A copper socket needs a spring inside it that grips a 4.0 mm pin and passes 10 A between the two. The pair sits in a solar connector and is mated by hand now and then.

With zero at the socket's floor, the bore is 4.8 mm across up to 10.6 mm. There a lip of 4.2 mm closes over the spring. The pin enters through the lip, and its tip stops at 3.8 mm; the last millimetre of the pin is tapered. The spring has to stay put when the pin is pulled out.

Keep the whole drag on the pin below 10 N and the resistance under 1 milliohm. The contact must hold its pressure for years at 100 °C. We use 300,000 a year.

Many light contacts in parallel give low resistance without much drag. I use eight leaves, each 1 mm wide, on a common hoop. At an estimated 2 to 3 N each and a friction of 0.3, the pin drags with 5 to 7 N.

The material is mill-hardened beryllium copper strip, 0.2 mm thick, which keeps its spring when warm. It is stamped as a flat comb, bent, closed into a ring and silver plated. The hoop has eight flat sides with an open seam, so it can press outward on the bore. A hoop made to the bore's own 4.8 mm would not press. So each of its seven corners is opened by 2°, from a bend of 45° to 43°, and the free hoop measures 4.95 mm across its corners. The model shows the band free, as it is made.

Once the hoop is in the bore, the leaves bow in to 3.7 mm (3.9 mm while it is free), and the pin spreads each by 0.15 mm. Their tips lie behind the lip and bear on the socket's wall once the pin is in, so each leaf is then supported at both ends. At 2.5 N it sees about 630 MPa, against a yield of 930 MPa.

The whole band is 10.4 mm long. The bow lies about 8 mm from the floor, so the full pin diameter wipes past it by some 3 mm.

The model, in FreeCAD:

```python
"""Contact band, free, before it is sprung into the socket. Along x from the back of its hoop, its leaves toward the mouth."""

import math
import FreeCAD as App
import Part
from FreeCAD import Vector

BAND_D = 4.8
BAND_T, BAND_R, BAND_SIDES, HOOP_W, LEAF_W = 0.2, 0.4, 8, 2.4, 1
LEAF = [(0.6, 2.5), (5, -9), (2.3, 0)]  # straight length, then bend angle
HOOP_SPRING = 2  # degrees by which each corner of the free hoop stands open, so that it presses on the socket
BAND_TURN = 360 / BAND_SIDES - HOOP_SPRING
FACET_W = 2 * (BAND_D / 2 - BAND_T - BAND_R) * math.sin(math.pi / BAND_SIDES)
FACET_OUT = FACET_W / 2 / math.tan(math.radians(BAND_TURN / 2)) + BAND_R + BAND_T
HOOP = [(FACET_W, BAND_TURN)] * (BAND_SIDES - 1) + [(FACET_W, 0)]


def bent_strip(steps, thickness, radius, at, way):
    """The edge view of a strip whose underside starts at a point, its top toward +z: steps of (length, bend angle)."""
    up = Vector(0, 0, 1)
    axis = way.cross(up)
    start = Part.LineSegment(at, at + up * thickness).toShape()
    under, over = [], []
    for length, angle in steps:
        end = at + way * length
        under.append(Part.LineSegment(at, end).toShape())
        over.append(Part.LineSegment(at + up * thickness, end + up * thickness).toShape())
        at = end
        if angle:
            centre = at + up * (thickness + radius if angle > 0 else -radius)
            half, full = App.Rotation(axis, angle / 2), App.Rotation(axis, angle)
            for edges, point in ((under, at), (over, at + up * thickness)):
                arm = point - centre
                arc = Part.Arc(point, centre + half.multVec(arm), centre + full.multVec(arm))
                edges.append(arc.toShape())
            at = centre + full.multVec(at - centre)
            way, up = full.multVec(way), full.multVec(up)
    tip = Part.LineSegment(at, at + up * thickness).toShape()
    return Part.Face(Part.Wire(under + [tip] + over[::-1] + [start]))


hoop = bent_strip(HOOP, BAND_T, BAND_R, Vector(0, FACET_W / 2, -FACET_OUT), Vector(0, -1, 0))
band = hoop.extrude(Vector(HOOP_W, 0, 0))
leaf = bent_strip(LEAF, BAND_T, BAND_R, Vector(HOOP_W, -LEAF_W / 2, -FACET_OUT), Vector(1, 0, 0))
leaf = leaf.extrude(Vector(0, LEAF_W, 0))
leaves = [leaf.rotated(Vector(0, 0, 0), Vector(1, 0, 0), -side * BAND_TURN) for side in range(BAND_SIDES)]

result = band.multiFuse(leaves).removeSplitter()
Part.show(result)
```
